Seal the lid of a robot's electronics tub against rain and hosed water.

The tub's top is 584 long and 320 wide outside, with corners cut at 45° by 33. All round it offers a flat, coated seat 26 wide, a few millimetres less at the corners. Along the two long sides the outer 6 mm of it are not flat: there the sheet bends down into the tub's wall, with an outside radius of 6. The lid is a 4 mm aluminium plate. Steel sleeves, 9 across, hold it exactly 2.5 above the seat at every M5 screw.

From the tub's centre, x across and y along, the screws are at x ±144 with y −245, −203, −107, 20, 147 and 243, and at x 0 with y ±276. The seat may be out of flat by a few tenths at its welds.

The lid comes off only for workshop repairs. One per robot, 100 a year.

Screws stand up to 148 mm apart on a thin lid, so the seal has to be soft; solid rubber would bow the plate between them. I use closed-cell EPDM foam, which takes up little water and stands weather.

It is 4 mm thick and is squeezed to the sleeves' 2.5 mm. That 1.5 mm of travel covers the welds' unevenness. The hard sleeves, not the fitter, set the squeeze.

The band is 24 mm wide, which along the sides and ends leaves 2 mm of the seat free. Holes of 9.5 mm clear the sleeves. They lie 16 mm in, so 11 mm of unbroken foam remains on the weather's side of each screw. Along the long sides the outer 6 mm of that lie over the bend: 5 mm are squeezed in full, and the next 4 still touch, less and less, until the seat has dropped by the 1.5 mm of travel. That is still an unbroken seal, and water can't reach the threads.

Laser cutting makes the frame in one piece, without joints at the corners, and needs no die for 100 a year. It is glued to the tub, so it stays in place when the lid is lifted.

The part in FreeCAD (millimetres):

```python
"""Deck gasket."""

import math

import FreeCAD as App
import Part
from FreeCAD import Vector

GASKET = 4
TUB_HALF = 160
TUB_END = 292
TUB_FACE = 127
TUB_FLANGE = 26
DECK_SCREW_IN = 16
DECK_SCREW_X, DECK_SCREWS_Y = TUB_HALF - DECK_SCREW_IN, (-245, 20)  # besides those through the handle lugs
LAND_SCREWS = [(0, s * (TUB_END - DECK_SCREW_IN)) for s in (-1, 1)]
HANDLES_Y = (-155, 195)
HANDLE_PITCH = 96
LUG_SCREWS = [(s * DECK_SCREW_X, y + dy) for s in (1, -1) for y in HANDLES_Y for dy in (-HANDLE_PITCH / 2, HANDLE_PITCH / 2)]
DECK_SCREWS = [(s * DECK_SCREW_X, y) for s in (1, -1) for y in DECK_SCREWS_Y]
DECK_NUTS = LUG_SCREWS + DECK_SCREWS


def tub_prism(height, inset=0, r=6):
    half, end, face = TUB_HALF - inset, TUB_END - inset, TUB_FACE - inset * math.tan(math.pi / 8)
    quarter = [(half, end - half + face), (face, end)]
    half_way = quarter + [(-x, y) for x, y in quarter[::-1]]
    corners = [Vector(x, y, 0) for x, y in half_way + [(-x, -y) for x, y in half_way]]
    prism = Part.Face(Part.makePolygon(corners + corners[:1])).extrude(Vector(0, 0, height))
    upright = [e for e in prism.Edges if e.BoundBox.ZLength > height / 2]
    return prism.makeFillet(r, upright)


gasket = tub_prism(GASKET).cut(tub_prism(GASKET, TUB_FLANGE - 2))
holes = [Part.makeCylinder(9.5 / 2, GASKET, Vector(x, y, 0)) for x, y in DECK_NUTS + LAND_SCREWS]
gasket = gasket.cut(Part.makeCompound(holes))

result = gasket
Part.show(result)
```
